- Hold the lower end of the cable loop inside a robot's hollow base. Past the clamp the bundle coils on the floor of the base and rises up the middle, and it twists up to 185° either way.
- Overhead is a flat deck with two M6 threads, 28 mm apart, 100 mm from the vertical centre line.
- Screw heads under the deck reach out to 80 mm from that line.
- The clamp is a bought block, 59 mm long and 42 mm deep, with two M6 screws 40 mm apart. Its cable runs level, across the radius, 80 mm below the deck and 151 mm from the centre line.
- An earth lug with an M6 screw belongs beside the clamp.
- The bracket is screwed to the deck from below, while the base is still open there. The clamp and the earth lug come later, when fitters reach in only from outside, through a port facing the clamp.
- Allow a 100 N pull in any direction. 400 a year.

The cable is 151 mm out and half the clamp is 21 mm, so the clamp needs an upright face at 130 mm. An angle with one bend gives that. It is cut by laser from 6 mm S355, 60 mm wide, bent to a 10 mm inside radius and zinc plated.

The foot starts 86 mm from the centre line, clear of the deck's screw heads, and has two 6.6 mm holes. The upright hangs down 128 mm.

Nobody can hold a nut behind it, so the clamp screws go into threads in the upright itself. The 6 mm thickness gives M6 six full turns. It is also strong: the cable is 95 mm from the foot screws, so 100 N bends the strip across their holes at 9,500 / (46.8 × 6² / 6) = 34 MPa.

The clamp's threads are 60 and 100 mm below the deck. The earth thread follows at 119 mm, 9.5 mm past the end of the clamp.

The model, in build123d:

```python
"""Base cable bracket, drawn upside down: the deck is at z = 0 and z runs down from it; x runs out from the centre line toward the port."""

from collections import namedtuple
from math import atan2, cos, degrees, hypot, radians, sin, tan
from build123d import *

UPRIGHT = Plane.XY
ACROSS = Plane((0, 0, 0), x_dir=(1, 0, 0), z_dir=(0, 1, 0))
ALONG = Plane.YZ
PITCH = {3: 0.5, 4: 0.7, 5: 0.8, 6: 1, 8: 1.25, 10: 1.5, 12: 1.75, 24: 3}
DRAIN_PLUG_PITCH = 1.5
CLEARANCE = {3: 3.4, 4: 4.5, 5: 5.5, 6: 6.6, 8: 9, 10: 11, 12: 13.5, 20: 22}
MILLED_SLIP = 0.15
DOWEL_END_PLAY = 0.2
Holes = namedtuple("Holes", "kind d spots mouth end frame through pitch", defaults=[0])
Strip = namedtuple("Strip", "path width thickness radius", defaults=[6, 10])  # path: corners of the underside, in x and z
Dowel = namedtuple("Dowel", "d length spot shank", defaults=[0])


def polar(radius, angle, centre=(0, 0)):
    return (centre[0] + radius * cos(radians(angle)), centre[1] + radius * sin(radians(angle)))


def ring(circle, count, start=0, centre=(0, 0), omit=()):
    return [polar(circle / 2, start + 360 * k / count, centre) for k in range(count) if k not in omit]


def corners(width, height, centre=(0, 0)):
    return [(centre[0] + i * width / 2, centre[1] + j * height / 2) for i, j in ((1, 1), (-1, 1), (-1, -1), (1, -1))]


def seen(*points):
    """Places given in x and z, as spots of the frame ACROSS."""
    return [(x, -z) for x, z in points]


def tapped(size, spots, mouth, end, frame=UPRIGHT, through=False, pitch=None):
    return Holes("tap", size, spots, mouth, end, frame, through, pitch or PITCH[size])


def cleared(size, spots, mouth, end, frame=UPRIGHT):
    return Holes("drill", CLEARANCE[size], spots, mouth, end, frame, True)


def drilled(d, spots, mouth, end, frame=UPRIGHT, through=True):
    return Holes("drill", d, spots, mouth, end, frame, through)


def notched(spots, face, way, frame=UPRIGHT):
    """The conical notch that the feeler of a mastering gauge drops into."""
    return Holes("notch", 5, spots, face, face + way * 2.5, frame, False)


def dowelled(dowel, face, way, frame=UPRIGHT):
    if dowel.shank and way < 0:
        return counterbored(dowel.d, [dowel.spot], face, face - dowel.length / 2 - DOWEL_END_PLAY, frame)
    return reamed(dowel.shank or dowel.d, [dowel.spot], face, face + way * (dowel.length / 2 + 1), frame)


def reamed(d, spots, mouth, end, frame=UPRIGHT, through=False):
    return Holes("ream", d, spots, mouth, end, frame, through)


def counterbored(d, spots, mouth, end, frame=UPRIGHT):
    return Holes("flat", d, spots, mouth, end, frame, False)


A1_MASTERING = 90
DRUM_D = 430
DRUM_TOP = 394
FOOT_TOP = 46
ANCHORS = corners(436, 276)
ANCHOR_SEAT = 28
ANCHOR_SEAT_D = 40
FLOOR_PINS = [(236, 102), (-236, -102)]
DECK_UNDER = 300
DECK_SEAT = 322
DECK_TOP = 326
PORT_WIDTH = 454
PORT_BOTTOM = 119
PORT_TOP = 278
PORT_FACE = -240
GLIDE_SEAT = 8
GLIDE_SCREWS = corners(444, 100)
DRAIN_PORT = (70, 0)
DRAIN_Z = 311
STOP_ROD_Y = 252
STOP_ROD_Z = 347
STOP_ROD_D = 30
STOP_EAR = 179
STOP_EAR_WIDTH = 32
SLIDER_WIDTH = 64
STOP_EAR_END = STOP_EAR + STOP_EAR_WIDTH
STOP_EAR_TOP = STOP_ROD_Z + SLIDER_WIDTH / 2
STOP_EAR_BORE = STOP_ROD_D + MILLED_SLIP
ROD_CIRCLIP_SEAT = STOP_EAR_END - 5
ROD_CIRCLIP_SEAT_D = 42
A1_CARRIER_BOLTS = ring(140, 12, 15)
A1_DOWEL = Dowel(12, 28, (-70, 0))
BOX_WIDTH = 272
BOX_BOTTOM = 30
BOX_TOP = 308
BOX_MIDDLE, PORT_MIDDLE = (0, (BOX_BOTTOM + BOX_TOP) / 2), (0, (PORT_BOTTOM + PORT_TOP) / 2)
BOX_SCREWS = corners(BOX_WIDTH - 22, BOX_TOP - BOX_BOTTOM - 22, BOX_MIDDLE)
PORT_SCREWS = corners(PORT_WIDTH - 20, PORT_TOP - PORT_BOTTOM - 20, PORT_MIDDLE)
POWER_SOCKET_X = -177
POWER_INSERT = (POWER_SOCKET_X, 203.5, -16)
POWER_SOCKET_SCREWS = corners(32, 130, POWER_INSERT)
A1_GAUGE = (-147, -148)
LARGE_CLAMP = (28, 59, 42, 40)
BASE_BRACKET = Strip([(86, 0), (130, 0), (130, 128)], 60)
BASE_CLAMP_Z = 220
BASE_EARTH = (0, 119)
BASE_HOLES = {
    "anchor": cleared(20, ANCHORS, 0, FOOT_TOP),
    "anchor seat": counterbored(ANCHOR_SEAT_D, ANCHORS, FOOT_TOP + 1, ANCHOR_SEAT),
    "floor pin": reamed(12, FLOOR_PINS, 0, 16),
    "glide sheet": tapped(5, GLIDE_SCREWS, GLIDE_SEAT, GLIDE_SEAT + 14),
    "carrier": cleared(12, A1_CARRIER_BOLTS, DECK_SEAT, DECK_UNDER),
    "dowel": dowelled(A1_DOWEL, DECK_SEAT, -1),
    "notch": notched([polar(hypot(*A1_GAUGE), degrees(atan2(*A1_GAUGE[::-1])) + A1_MASTERING)], DRUM_TOP, -1),
    "drain port": drilled(8, [DRAIN_PORT], DECK_SEAT, DRAIN_Z, through=False),
    "drain": drilled(14.5, [(0, DRAIN_Z)], DRUM_D / 2, DRAIN_PORT[0] - 5, ALONG, False),
    "drain plug": tapped(16, [(0, DRAIN_Z)], DRUM_D / 2, DRUM_D / 2 - 14, ALONG, pitch=DRAIN_PLUG_PITCH),
    "bracket": tapped(6, [(-14, -100), (14, -100)], DECK_TOP, DECK_UNDER, through=True),
    "interface plate": tapped(5, seen(*PORT_SCREWS), PORT_FACE, PORT_FACE + 14, ACROSS),
    "socket screw": counterbored(6, seen(*POWER_SOCKET_SCREWS[:2]), PORT_FACE, PORT_FACE + 3, ACROSS),
    "box screw": counterbored(12, seen(*BOX_SCREWS[2:]), PORT_FACE, PORT_FACE + 7, ACROSS),
    "right ear": counterbored(STOP_EAR_BORE, [(STOP_ROD_Y, STOP_ROD_Z)], ROD_CIRCLIP_SEAT, STOP_EAR - 1, ALONG),
    "left ear": counterbored(STOP_EAR_BORE, [(STOP_ROD_Y, STOP_ROD_Z)], -ROD_CIRCLIP_SEAT, 1 - STOP_EAR, ALONG),
    "right circlip": counterbored(ROD_CIRCLIP_SEAT_D, [(STOP_ROD_Y, STOP_ROD_Z)], STOP_EAR_END, ROD_CIRCLIP_SEAT, ALONG),
    "left circlip": counterbored(ROD_CIRCLIP_SEAT_D, [(STOP_ROD_Y, STOP_ROD_Z)], -STOP_EAR_END, -ROD_CIRCLIP_SEAT, ALONG),
    "rod screw": tapped(6, [(STOP_EAR + STOP_EAR_WIDTH / 2, STOP_ROD_Y)], STOP_EAR_TOP, STOP_ROD_Z + STOP_ROD_D / 2 - 2, through=True),
}


def bracket_holes(strip, foot, clamp_spots, *earth):
    """Holes in the foot; threads in the last leg for the clamp and an earth screw."""
    (x, z), upright = strip.path[-1], strip.path[-1][0] == strip.path[-2][0]
    through_leg = (x, x - strip.thickness, ALONG) if upright else (z + strip.thickness, z, UPRIGHT)
    return {"foot": cleared(6, foot, strip.thickness, 0), "clamp": tapped(6, [*clamp_spots, *earth], *through_leg, True)}


BASE_BRACKET_HOLES = bracket_holes(BASE_BRACKET, [(-y, x) for x, y in BASE_HOLES["bracket"].spots], ring(LARGE_CLAMP[3], 2, 90, (0, DECK_UNDER - BASE_CLAMP_Z)), BASE_EARTH)


def side(y):
    """The plane at y, drawn in x and z; it faces -y."""
    return Plane.XZ.offset(-y)


def outline(plane, points, radius=0):
    with BuildSketch(plane) as sketch:
        with BuildLine():
            Polyline(*(points if area(points) > 0 else points[::-1]), close=True)
        make_face()
        if radius:
            fillet(sketch.vertices(), radius)
    return sketch.sketch


def area(points):
    return sum(a[0] * b[1] - b[0] * a[1] for a, b in zip(points, [*points[1:], points[0]])) / 2


def spun(points):
    """A solid of revolution about z, from radii and stations."""
    with BuildPart() as solid:
        revolve(outline(Plane.XZ, points), Axis.Z)
    return solid.part


def pilot_drill(holes):
    """The drill that opens a hole: its diameter, and its depth to the shoulder."""
    depth = abs(holes.end - holes.mouth)
    if holes.kind == "tap":
        return round(holes.d - holes.pitch + 0.01, 1), depth + (0 if holes.through else 3 * holes.pitch)
    if holes.kind == "ream":
        return round(holes.d - (0.2 if holes.d <= 13 else 0.5), 1), depth + (0 if holes.through else 1)
    return CLEARANCE[holes.d] if holes.kind == "sink" else holes.d, depth


def drill(table):
    """Sinks every hole of a table. Threads are plain, at their major diameter."""
    for holes in table.values():
        r, depth, (d, deep) = holes.d / 2, abs(holes.end - holes.mouth), pilot_drill(holes)
        if holes.kind == "sink":
            wall = [(2.24 * r, 0), (d / 2, 2.24 * r - d / 2), (d / 2, depth), (0, depth)]  # ISO 10642
        elif holes.kind == "notch":
            wall = [(r, 0), (0, depth)]
        elif deep > depth:
            wall = [(r, 0), (r, depth), (d / 2, depth), (d / 2, deep), (0, deep + d / 2 / tan(radians(70)))]
        else:
            wall = [(r, 0), (r, depth), (0, depth + r / tan(radians(59)) * (holes.kind == "drill" and not holes.through))]
        way = 1 if holes.end > holes.mouth else -1
        tool = spun([(x, holes.mouth + way * z) for x, z in [(0, 0), *wall]])
        add([holes.frame.location * Pos(*spot) * tool for spot in holes.spots], mode=Mode.SUBTRACT)


def strip_turns(strip):
    """The heading of each leg of a bent strip, and the angle of each bend."""
    headings = [degrees(atan2(b[1] - a[1], b[0] - a[0])) for a, b in zip(strip.path, strip.path[1:])]
    return headings, [b - a for a, b in zip(headings, headings[1:])]


strip = BASE_BRACKET
holes = BASE_BRACKET_HOLES

headings, turns = strip_turns(strip)
upper = [polar(strip.thickness / cos(radians(turn / 2)), heading + 90 + turn / 2, point) for point, heading, turn in zip(strip.path, [headings[0], *headings], [0, *turns, 0])]
with BuildPart() as bracket:
    with BuildSketch(side(-strip.width / 2)) as section:
        Polygon(*strip.path, *upper[::-1], align=None)
        for below, above, turn in zip(strip.path[1:], upper[1:], turns):
            for corner, outer in ((below, turn > 0), (above, turn < 0)):
                fillet(section.vertices().sort_by_distance((*corner, 0))[0], strip.radius + strip.thickness * outer)
    extrude(amount=strip.width, dir=(0, 1, 0))
    drill(holes)

result = bracket.part
```
